Oil, dust and swarf must be kept from the bearings inside a journal roller, which is 78 mm across, with a 32 mm bore, and turns at up to about 1,440 r/min. The roller's end face is flat out to 75 mm across and has four M3 threads, 8 mm deep, on a 50 mm circle; the outer bearing lies 0.4 mm behind that face, and a fixed pin comes out through the middle, with a 20 mm head that is flattened to 17 mm on two sides from 0.6 mm beyond that face. Rotor journals rest on the roller's rim and must touch nothing else, and 400 pieces are needed a year.

The opening to close is the ring between a turning roller and a standing pin. A flat disc screwed to the roller covers it and turns with it, without a rubbing seal that would add drag.

Its 21 mm bore leaves 0.5 mm round the pin's head where that is fully round. The 3.4 mm screw holes let the disc sit up to 0.2 mm off centre, so at least 0.3 mm remains and it cannot scrape.

The outside is 72 mm, which keeps the edge 3 mm inside the tread and clear of any journal. Because the bearing lies 0.4 mm behind the roller's face, a flat disc clears it without a recess.

It is 1.5 mm steel sheet, cut by laser with all its holes in one pass and then blackened.

CAD program (CadQuery, mm):

```python
"""Roller cover."""

import cadquery as cq

COVER_D, COVER_T, COVER_CIRCLE, COVER_SCREWS, ROLLER_HEAD_D = 72, 1.5, 50, 4, 20


def make_roller_cover():
    """Turns with the roller, and runs close round the pin's head: it keeps oil and swarf from the bearings."""
    return (
        cq.Workplane("XY")
        .circle(COVER_D / 2)
        .circle(ROLLER_HEAD_D / 2 + 0.5)
        .extrude(COVER_T)
        .polarArray(COVER_CIRCLE / 2, 180 / COVER_SCREWS, 360, COVER_SCREWS)
        .circle(3.4 / 2)
        .cutThruAll()
    )


result = make_roller_cover()
```
